This part is the barrel and guideway of a rodless air cylinder. A piston inside pulls a table outside through a slit. Positions are from the mounting face (z) and the centre plane (y).

- Bore 40 mm at z 36. Stroke 400 mm, piston assembly 226 mm long, and a head enters each end by 12 mm.
- The piston's neck is 5.5 mm wide. A seal closes the slit from inside, and a 16 mm band from outside with its top at z 60.5.
- The table rests on faces at z 65, from y ±37 to ±49.5. It is held down under 45° faces that start at y ±35, z 62.
- Heads: M5 screws at y ±16.5, z 9 and 54.5; 4 mm dowel at y 30, z 7; two air lines at y ±27, z 19.
- Switch grooves on both sides: 5 mm mouth, 7 mm inside.
- 8 bar. 824 N at mid-length, supports 722 mm apart, sag 0.5 mm at most.
- 2,000 a year.

Everything that the piston, table and air lines need runs the full length, so one 6063-T6 extrusion can give it all. Stroke, piston and the two heads add up to 650 mm.

The slit is 7 mm wide, which leaves 0.75 mm on each side of the neck. It is extruded with a bridge over the band's recess, so the faces that meet the seal leave the die finished. The bridge is then milled away.

Pressure bends the open section about the wall under the bore. At 15.5 mm thick, that wall sees about 24 MPa at 8 bar. The two flanks, 20 x 43.5 mm each less the air lines, already hold the sag to 0.34 mm.

The air lines are 7 mm holes in the section. Hard anodising gives the ways a wearing surface. A 1 mm lead-in at the bore protects seals during assembly, and 0.5 mm chamfers on the tops of the ways do the same for the upper bearing strips.

CAD program (CadQuery, mm):

```python
"""Tube."""

from math import radians, sqrt, tan
import cadquery as cq

BORE = 40
LENGTH = 740
AXIS_Z = 36
HEAD_L = 45
TUBE_END = LENGTH / 2 - HEAD_L
POINT = 0.3  # length of a 118 degree drill point, in diameters
LEAD = 0.3  # lead-in chamfer of small seats
DIAGONAL = sqrt(0.5)
M5_D, M5_DRILL = 5, 4.2
TUBE_FOOT, TUBE_HALF, STEP_Z = 0.5, 48, 32
WAY_IN, WAY_OUT, WAY_TOP, WAY_LIP = 35, 51, 65, 62
UNDERCUT, TROUGH = 9.2, 13.1  # length of the 45 degree guide face, and width of the trough square to it
RIDGE_HALF, RIDGE_TOP = 17.5, 61
SWITCH_GROOVE = [(WAY_OUT, 38), (49, 38), (49, 37), (43.5, 37), (43.5, 44), (49, 44), (49, 43), (WAY_OUT, 43)]
SUPPORT_GROOVE = [(TUBE_HALF, 8.5), (40, 8.5), (40, 17.5, 2), (45, 17.5, 2), (45, 14.5), (TUBE_HALF, 14.5)]
FOOT_CHANNEL = [(9, TUBE_FOOT), (11, 2.5), (31, 2.5), (33, TUBE_FOOT)]
SLIT_HALF, SLIT_FOOT, SLIT_TOP = 3.5, 21.2, 23.05
SEAT_EDGE, SEAT_ANGLE, SEAT_IN = 7.3, 34, 5  # the lip seat leaves the bore at y = SEAT_EDGE and rises inward to SEAT_IN
SEAT_FOOT = sqrt((BORE / 2) ** 2 - SEAT_EDGE**2)
TOOTH_STEP, ENTRY_R = SEAT_IN - 0.1, 0.4  # the flat step beside the slit carries the belt's teeth against the pressure
LATCH_Z, LATCH_RAMP = 22.6, 0.45  # the slit's flank ends in a 45 degree ledge that the belt's barbs hook over
RECESS_WALL, GROOVE_FLOOR, RECESS_EDGE = 8.2, 22.7, 0.2  # the band's recess


def lip_seat(y):
    """The point (y, height over the axis) of the lip seat."""
    return y, SEAT_FOOT + (SEAT_EDGE - y) * tan(radians(SEAT_ANGLE))


SLIT = [(*lip_seat(SEAT_EDGE + 1), 0), (*lip_seat(SEAT_IN), 0.3), (TOOTH_STEP, SLIT_FOOT, 0.2), (SLIT_HALF, SLIT_FOOT, ENTRY_R), (SLIT_HALF, LATCH_Z),
        (SLIT_HALF + LATCH_RAMP, SLIT_TOP), (5.2, SLIT_TOP), (5.6, GROOVE_FLOOR, 0.2), (8.45, GROOVE_FLOOR, 0.2), (RECESS_WALL, 24.2, 0),
        (RECESS_WALL, RIDGE_TOP - AXIS_Z - RECESS_EDGE, 0), (RECESS_WALL + 1, RIDGE_TOP - AXIS_Z - RECESS_EDGE + 1, 0)]
PASSAGE_D, PASSAGE_Y, PASSAGE_Z = 7, 27, 19
HEAD_SCREWS = [(y, z) for y in (-16.5, 16.5) for z in (9, 54.5)]
BORE_LEAD, WAY_LEAD = 1, 0.5  # lead-ins for the seals and for the bearing strips
DOWEL_Y = 30
DOWEL_Z = 7
DOWEL_D = 4
DOWEL_L = 12
DOWEL_OUT = 5
DOWEL_PRESS = 0.01
TABLE_HALF = 59


def both_sides(half):
    """A half outline followed by its mirror image."""
    return [*half, *[(-p[0], *p[1:]) for p in reversed(half)]]


def outline(points, radius=0):
    """A polygon whose corners are rounded by radius, or by a point's third number."""
    sketch = cq.Sketch().polygon([p[:2] for p in [*points, points[0]]])
    for p in points:
        r = p[2] if len(p) > 2 else radius
        if r:
            corner = cq.selectors.NearestToPointSelector((p[0], p[1], 0))
            sketch = sketch.vertices(corner).fillet(r).reset()
    return sketch


def trough(down, off):
    """The point (y, z) that lies so far down the 45 degree guide face, and so far off it."""
    return WAY_IN + (down - off) * DIAGONAL, WAY_LIP - (down + off) * DIAGONAL


def turned(points):
    """A half section of (x, radius), revolved about x."""
    return cq.Workplane("XY").polyline(points).close().revolve(360, (0, 0, 0), (1, 0, 0))


def drilled(d, depth):
    """The room of a drilled hole, with its point."""
    return turned([(0, 0), (0, d / 2), (depth, d / 2), (depth + POINT * d, 0)])


def straight(d, depth):
    """The room of a thread or a reamed seat."""
    return cq.Workplane("YZ").circle(d / 2).extrude(depth)


def lead_in(d, depth):
    """The 45 degree cone that chamfers a hole's mouth."""
    mouth = d / 2 + depth
    return turned([(0, 0), (0, mouth), (mouth, 0)])


def tube_top():
    """Way, trough and ridge on the far side."""
    return [(WAY_OUT, WAY_TOP, 1.5), (WAY_IN, WAY_TOP, 1.5), (*trough(0, 0), 1), (*trough(UNDERCUT, 0), 1.5), (*trough(UNDERCUT, TROUGH), 1.5),
            (RIDGE_HALF, RIDGE_TOP, 3)]


def tube_profile():
    side = [*FOOT_CHANNEL, (TUBE_HALF, TUBE_FOOT, 1), *SUPPORT_GROOVE, (TUBE_HALF, STEP_Z), (WAY_OUT, STEP_Z), *SWITCH_GROOVE]
    return outline(both_sides(side + tube_top()), 0.4)


def tube_bores():
    """The room of the holes in the end at -x."""
    screw = drilled(M5_DRILL, 19).union(straight(M5_D, 16))
    dowel_d, dowel_depth = DOWEL_D - DOWEL_PRESS, DOWEL_L - DOWEL_OUT
    dowel = drilled(round(dowel_d - 0.2, 1), dowel_depth).union(straight(dowel_d, dowel_depth)).union(lead_in(dowel_d, LEAD))
    return [
        *[screw.translate((-TUBE_END, y, z)) for y, z in HEAD_SCREWS],
        dowel.translate((-TUBE_END, DOWEL_Y, DOWEL_Z)),
        lead_in(BORE, BORE_LEAD).translate((-TUBE_END, 0, AXIS_Z)),
    ]


end = cq.Workplane("YZ", origin=(-TUBE_END, 0, 0))
axis = cq.Workplane("YZ", origin=(-TUBE_END, 0, AXIS_Z))
tube = (
    end.placeSketch(tube_profile()).extrude(2 * TUBE_END)
    .cut(axis.circle(BORE / 2).extrude(2 * TUBE_END))
    .cut(axis.placeSketch(outline(both_sides(SLIT), 0.4)).extrude(2 * TUBE_END))
    .cut(end.pushPoints([(-PASSAGE_Y, PASSAGE_Z), (PASSAGE_Y, PASSAGE_Z)]).circle(PASSAGE_D / 2).extrude(2 * TUBE_END))
)
tube = tube.cut(
    cq.Workplane("XZ")
    .pushPoints([(-TUBE_END, WAY_TOP), (TUBE_END, WAY_TOP)])
    .polygon(4, 2 * WAY_LEAD)
    .extrude(TABLE_HALF, both=True)
)
for room in tube_bores():
    tube = tube.cut(room).cut(room.mirror("YZ"))

result = tube
```
